An inner tube telescopes in an outer mast and is set by hand. Its lower end needs a piece that guides it in the mast and keeps it from being pulled out. The datum is the inner tube's lower end.

- Inner tube: aluminium, 22 mm outside, 19 mm bore, with a 3 mm cross hole through both walls 8 mm up.
- Mast: steel, 25 mm bore, free for 145 mm below the datum.
- At full height the datum meets a flat steel ring with a 22.3 mm hole. The part must catch there.
- A clamp holds the tube 32 mm above that ring's face.
- Load: a bending moment of 4.5 N m on the tube; an 84 N pull if the whole stand is lifted by it.
- Air must pass as the tube slides. No grease; no rattle.
- 200 a year.

At full height this piece and the clamp are all that keep the tube straight, so length matters. A guide 30 mm long below the tube puts its lower edge about 62 mm from the clamp. The side force is then 4.5 / 0.062 = 73 N, light work for acetal sliding dry on steel.

The guide is 24.6 mm in a 25 mm bore, so 0.2 mm a side. Its upper shoulder stands 1.15 mm a side beyond the ring's 22.3 mm hole, and stops there.

A spigot of 18.7 mm by 16 mm goes up into the tube. A cross hole at half its length takes pins from each side, which carry the 84 N. The 10 mm bore right through lets air pass and leaves 4.3 mm of wall for the pins. Turned from bar, spigot first, with 1 mm chamfers on both ends to lead it in.

The part in OpenSCAD (millimetres):

```openscad
// Tube stop.

$fn = 96;

EDGE = 0.5;
PIN_D = 3;
STOP_D = 24.6;
STOP_H = 30;
STOP_SPIGOT_D = 18.7;
STOP_SPIGOT = 16;
STOP_VENT = 10;


// A radial hole from radius r0 out to r1.
module side_hole(d, z, r0, r1, azimuth = 0) {
    radial(azimuth, r0, z)
        cylinder(d = d, h = r1 - r0);
}

// A place whose z axis points outward.
module radial(azimuth, r, z) {
    translate([0, 0, z])
        rotate([0, 0, azimuth])
            translate([r, 0, 0])
                rotate([0, 90, 0])
                    children();
}

module stop() {
    c = 2 * EDGE;
    difference() {
        rotate_extrude()
            polygon([
                [STOP_VENT / 2, -STOP_H],
                [STOP_D / 2 - c, -STOP_H],
                [STOP_D / 2, -STOP_H + c],
                [STOP_D / 2, 0],
                [STOP_SPIGOT_D / 2, 0],
                [STOP_SPIGOT_D / 2, STOP_SPIGOT - c],
                [STOP_SPIGOT_D / 2 - c, STOP_SPIGOT],
                [STOP_VENT / 2, STOP_SPIGOT]
            ]);
        side_hole(PIN_D, STOP_SPIGOT / 2, -STOP_D / 2, STOP_D / 2);
    }
}

stop();
```
